On a tilting vehicle axle, a horizontal plate presses on two rubber buffers to keep the body upright. This part holds that plate on the axle's 40 mm roll pin. The plate is 113 mm wide and its underside lies 30 mm above the pin's axis. Along the pin there is room between a steering platform that ends at 100 mm and a bush flange at 124 mm, both measured from the axle's centre. At full tilt one buffer pushes the plate up with 2.3 kN, 44 mm to the side and 152 mm from the axle's centre. The plate is also the tilt's stop: at 4 degrees its edge meets the 52 mm high block that holds the buffers, from 130 mm from the axle's centre onward. The loaded vehicle's 190 kg rest on two axles; when one wheel, 280 mm to the side, carries all of its axle's 930 N, that edge takes what the buffer and the axle's two springs leave. Production is 50 vehicles a year, with one each.

The part is a flat upright, so I cut it by laser from 8 mm S355 and weld it to pin and plate. It stands at 108 to 116 mm, which leaves 8 mm on either side.

The buffer acts 40 mm behind the middle of the upright and bends it with 2.3 kN × 40 mm = 92 N m. On one wheel the axle turns about the pin with 930 N × 280 mm = 260 N m. The buffer takes 2.3 kN × 44 mm = 101 N m of that. The springs take some too, but I leave them out to be safe: then the other 159 N m press on the plate's edge, 56 mm to the side, with 2.8 kN. The buffer bends the plate's far end up, so the edge bears at its near end, 18 mm behind the middle of the upright, and adds 2.8 kN × 18 mm = 50 N m. If only the loaded half of the upright's width works, the 142 N m give about 256 MPa. That is below the 355 MPa at which S355 yields, but leaves only a factor of 1.4 for shocks.

The top edge is 105 mm wide, which leaves a step of 4 mm at each end of the plate for the weld. From there the sides drop and then taper to 40 mm under the pin. A closed 40.3 mm hole surrounds the pin, so that the weld can run all round; 12 mm of steel remain below it.

The model, in CadQuery:

```python
"""Roll yoke. It carries the front roll plate on the roll pin; y is the height from the pin's axis.
z runs along the pin toward the axle's centre, from the face that stands 116 mm from it."""

import math
import cadquery as cq


def polar(radius, angle):
    return radius * math.cos(math.radians(angle)), radius * math.sin(math.radians(angle))


ROLL = 4
BLOCK_H = 52
ROLL_PIN_D = 40
ROLL_PLATE_Z = 30
ROLL_PLATE_T = 8
ROLL_PLATE_HALF = (ROLL_PLATE_Z * polar(1, ROLL)[0] - BLOCK_H / 2) / polar(1, ROLL)[1]


def other_side(points):
    return [(-p[0], *p[1:]) for p in points]


def both_sides(points):
    """A symmetric outline from its half at positive x."""
    return [*points, *other_side(points)[::-1]]


half = ROLL_PLATE_HALF - 4
yoke = (
    cq.Workplane("XY")
    .polyline(both_sides([(ROLL_PIN_D / 2, -ROLL_PLATE_Z - 2), (half, 5), (half, ROLL_PLATE_Z)]))
    .close()
    .extrude(ROLL_PLATE_T)
    .faces(">Z")
    .workplane(origin=(0, 0, 0))
    .hole(ROLL_PIN_D + 0.3)
)

result = yoke
```
